- Job: close the underside of a small four-rotor aircraft's frame and clamp the roots of its four arms up against a deck plate.
- Datum: the aircraft's centre, on the arms' underside; x right, y forward, mm.
- Arms: 6 thick and 10 wide, each running at 29.5° to the x axis toward a motor at (±113, ±82.5). In each quarter the root fills about x 9.5 to 30, y 7.5 to 42.
- M3 screws pass up from below at (±15.25, ±15.25), (±15.25, ±35) and (±26, ±36.5).
- The deck has an air slot at the centre, 8 wide and 18 long in y, which must stay open.
- Load: 17 N upward at each motor, about 1.4 N m where the arm leaves the deck. Hard landings must bend an arm first.
- The ground is 9.5 below the datum.
- Every gram counts. 1,500 a year, used outdoors.

The plate has to hold four arm roots flat and weigh little. I drill and rout it from 1.5 mm 7075-T6 sheet and anodise it. The high yield should let a thin plate outlast the arms, which is to be tested, and routing needs no tool of its own at 1,500 a year.

The outline, about 84 x 90 mm, follows the roots and runs out under each arm in an ear, which backs the arm when a knock drives its tip down. Under the upward load the arm bears on the deck instead, and the ear carries next to nothing. Between the ears the edge cuts back to the roots.

Twelve 3.2 mm holes take the M3 screws. The central slot repeats the deck's 8 x 18 mm opening. Two windows, each about 51 x 16.5 mm, remove metal between the rows of screws. Their corners are rounded 2.2 mm, and at least 2.4 mm remains between a window and the nearest hole. Outer corners are rounded 1.2 mm.

CAD program (FreeCAD, mm):

```python
"""Bottom plate. z = 0 is its underside, 1.5 below the brief's datum."""

import math

import FreeCAD as App
import Part
from FreeCAD import Vector

BOTTOM_T = 1.5
PLATE_CORNER = 1.2
M3_HOLE = 3.2
MID_POST = (15.25, 35)
ROOT_BOLT = (26, 36.5)
STACK = 30.5  # standard 30.5 x 30.5 board pattern
BOTTOM_EDGE = [(14, 41.5), (23, 40.5), (30, 42), (38, 45.5), (42.3, 38), (40, 34), (30, 27.5), (22, 19.5), (18, 11)]
DECK_VENTS = [(0, 8, 18), (56, 12, 20), (85, 12, 20), (-61.5, 13, 30)]  # y, width, length
ROOT_WINDOW = [(12, 31), (24, 31), (26, 28.5), (18, 19.5), (12, 19.5)]
BOTTOM_WINDOW = [*ROOT_WINDOW[1:-1], (10.5, 19.5), (10.5, 14.5)]
POCKET_CORNER = 2.2


def both_sides(half):
    """A closed outline from its right half."""
    return [*half, *[(-x, y) for x, y in reversed(half)]]


def both_ends(half):
    """A side's points, nose to tail, from those of its front half."""
    return [*half, *[(x, -y) for x, y in reversed(half)]]


def four(x, y):
    return [(x, y), (-x, y), (-x, -y), (x, -y)]


def outline(points, corner):
    """A face through the points, its corners rounded."""
    points = [Vector(x, y, 0) for x, y in points]
    arcs = []
    for before, point, after in zip([points[-1], *points[:-1]], points, [*points[1:], points[0]]):
        u = (before - point).normalize()
        v = (after - point).normalize()
        half_angle = u.getAngle(v) / 2
        setback = corner / math.tan(half_angle)
        middle = (u + v).normalize() * (corner / math.sin(half_angle) - corner)
        arcs.append((point + u * setback, point + middle, point + v * setback))
    edges = []
    for arc, following in zip(arcs, [*arcs[1:], arcs[0]]):
        edges.append(Part.Arc(*arc).toShape())
        edges.append(Part.LineSegment(arc[2], following[0]).toShape())
    return Part.Face(Part.Wire(edges))


def slot(width, length):
    """A round-ended slot along y, centred on the origin."""
    r = width / 2
    y = length / 2 - r
    return Part.Face(Part.Wire([
        Part.LineSegment(Vector(r, -y, 0), Vector(r, y, 0)).toShape(),
        Part.Arc(Vector(r, y, 0), Vector(0, y + r, 0), Vector(-r, y, 0)).toShape(),
        Part.LineSegment(Vector(-r, y, 0), Vector(-r, -y, 0)).toShape(),
        Part.Arc(Vector(-r, -y, 0), Vector(0, -y - r, 0), Vector(r, -y, 0)).toShape(),
    ]))


STACK_BOLTS = four(STACK / 2, STACK / 2)

up = Vector(0, 0, BOTTOM_T)
plate = outline(both_sides(both_ends(BOTTOM_EDGE)), PLATE_CORNER).extrude(up)

cutters = [
    Part.makeCylinder(M3_HOLE / 2, BOTTOM_T, Vector(x, y, 0))
    for x, y in [*four(*MID_POST), *four(*ROOT_BOLT), *STACK_BOLTS]
]
cutters.append(slot(DECK_VENTS[0][1], DECK_VENTS[0][2]).extrude(up))
window = outline(both_sides(BOTTOM_WINDOW), POCKET_CORNER).extrude(up)
cutters += [window, window.rotated(Vector(0, 0, 0), Vector(0, 0, 1), 180)]

result = plate.cut(cutters)
Part.show(result)
```
